Hair winds round a robot cleaner's roller, and dust cakes on its filter. The owner needs a small hand tool for both, kept on the lid of the dust bin. It must be safe for children to find.

- It lives in a pocket 80 × 30 mm, 5.5 mm deep, and must not stand out of it.
- From the pocket's middle, two pins stand on the long centre line at -22 and +8 mm. They are 2.7 mm thick and 2.8 mm high.
- A magnet, 6 × 3 mm, lies flush in the pocket's floor at -7 mm. A matching one is available for the tool.
- A bought row of bristles, 15 mm wide and 15 mm long, is to be glued to one end.
- It must stay put when the bin is tipped out, yet come away with one hand.

Make 100,000 a year.

Pocket and bristles set the length. The body is 59 mm long, and with the bristles 74 mm. It is 24 mm wide, which leaves 3 mm on each side for fingertips, and 4 mm high, so it lies 1.5 mm below the pocket's edge.

It is moulded in ABS. The underside is hollowed by 2.2 mm, leaving a 1.8 mm skin and a 1.6 mm rim, so the broad face does not sink as it cools. Round bosses remain inside for two 3 mm holes, which fit over the pins, and for a steel disc. The lid's magnet pulls on the disc and holds the tool; the pins stop it from sliding.

A child may find the tool, so it carries no magnet of its own. Only glue would hold one, and the lid's magnet would pull at that glue each time the tool is lifted out. A magnet that comes loose and is swallowed with another, or with a piece of steel, can pierce the gut. A plated mild-steel disc, 6 × 3 mm, is glued into the hole instead. The lid's magnet holds that too, as the whole tool weighs less than 5 g.

The lid's magnet also sits in an open hole with only glue to hold it, and could come away on the disc. So a change is asked of the lid's designer: the magnet goes in from below, behind 0.6 mm of the pocket's floor, and the rim of its seat, 0.9 mm high, is melted over it. Through so thin a skin it still pulls with more than 1 N, twenty times the tool's weight. The tool fits the lid either way, but must not be sold with it until that magnet is shut in.

The end opposite the bristles has a V-shaped mouth, 5.4 mm wide and 9 mm deep. It hooks under wound hair so that it can be pulled off. There is no blade, so tightly wound hair still needs scissors.

The model, in build123d:

```python
"""Cleaning tool."""

from build123d import *

DRAFT = 1
HOLD_DISC = (6, 3)  # plated mild steel, not a magnet: a child may find the tool
ADD = Mode.ADD
CUT = Mode.SUBTRACT


def discs(d, *points):
    with BuildSketch() as sketch:
        with Locations(*[p[:2] for p in points or [(0, 0)]]):
            Circle(d / 2)
    return sketch.sketch


def outline(*points, r=0):
    if sum(a[0] * b[1] - b[0] * a[1] for a, b in zip(points, points[1:] + points[:1])) < 0:
        points = points[::-1]
    with BuildSketch() as sketch:
        Polygon(*points, align=None)
        if r:
            fillet(sketch.vertices(), r)
    return sketch.sketch


def prism(sketch, a, b, lean=DRAFT, at=None, on=Plane.XY):
    """The sketch drawn out from level a to level b. It narrows toward b by the draft, and has its own size at the level `at` (a, if left out)."""
    solids = []
    for face in sketch.faces():
        with BuildPart() as feature:
            extrude(Pos(0, 0, a) * face, amount=abs(b - a), dir=(0, 0, b - a))
            if lean:
                draft(feature.faces().filter_by(lambda f: abs(f.normal_at().Z) < 0.01), Plane((0, 0, a if at is None else at), z_dir=(0, 0, b - a)), lean)
        solids.append(on.location * feature.part.solid())
    return solids


def pad(sketch, z0, z1, mode=ADD, lean=DRAFT, at=None):
    """A plan (x, y), extruded along z."""
    add(prism(sketch, z0, z1, lean, at), mode=mode)


def drill(d, points, z0, z1):
    pad(discs(d, *points), z0, z1, CUT, 0)


TOOL_GRIP = 24
TOOL_END = 22
TOOL_T = 4
TOOL_PEGS, TOOL_MAGNET_Y = (-22, 8), -7

with BuildPart() as tool:
    half = TOOL_GRIP / 2
    pad(outline((-half, -30), (-half + 7, -37), (half, -37), (half, TOOL_END - 6), (half - 5, TOOL_END), (-half, TOOL_END), r=1.5), 0, TOOL_T)
    pad(outline((-half + 1.6, -29.3), (-half + 7.7, -35.4), (half - 1.6, -35.4), (half - 1.6, TOOL_END - 6.7), (half - 5.7, TOOL_END - 1.6), (-half + 1.6, TOOL_END - 1.6)), 0, 2.2, CUT, 0)
    pad(discs(5.6, *[(0, y) for y in TOOL_PEGS]) + discs(HOLD_DISC[0] + 3, (0, TOOL_MAGNET_Y)), 2.5, 0, lean=0)
    drill(HOLD_DISC[0] + 0.1, [(0, TOOL_MAGNET_Y)], 0, HOLD_DISC[1])  # the disc lies over the lid's magnet
    drill(3, [(0, y) for y in TOOL_PEGS], 0, 3)
    pad(outline((half - 8, -38), (half - 5, -28), (half - 2, -38)), 0, TOOL_T, CUT, 0)

result = tool.part
```
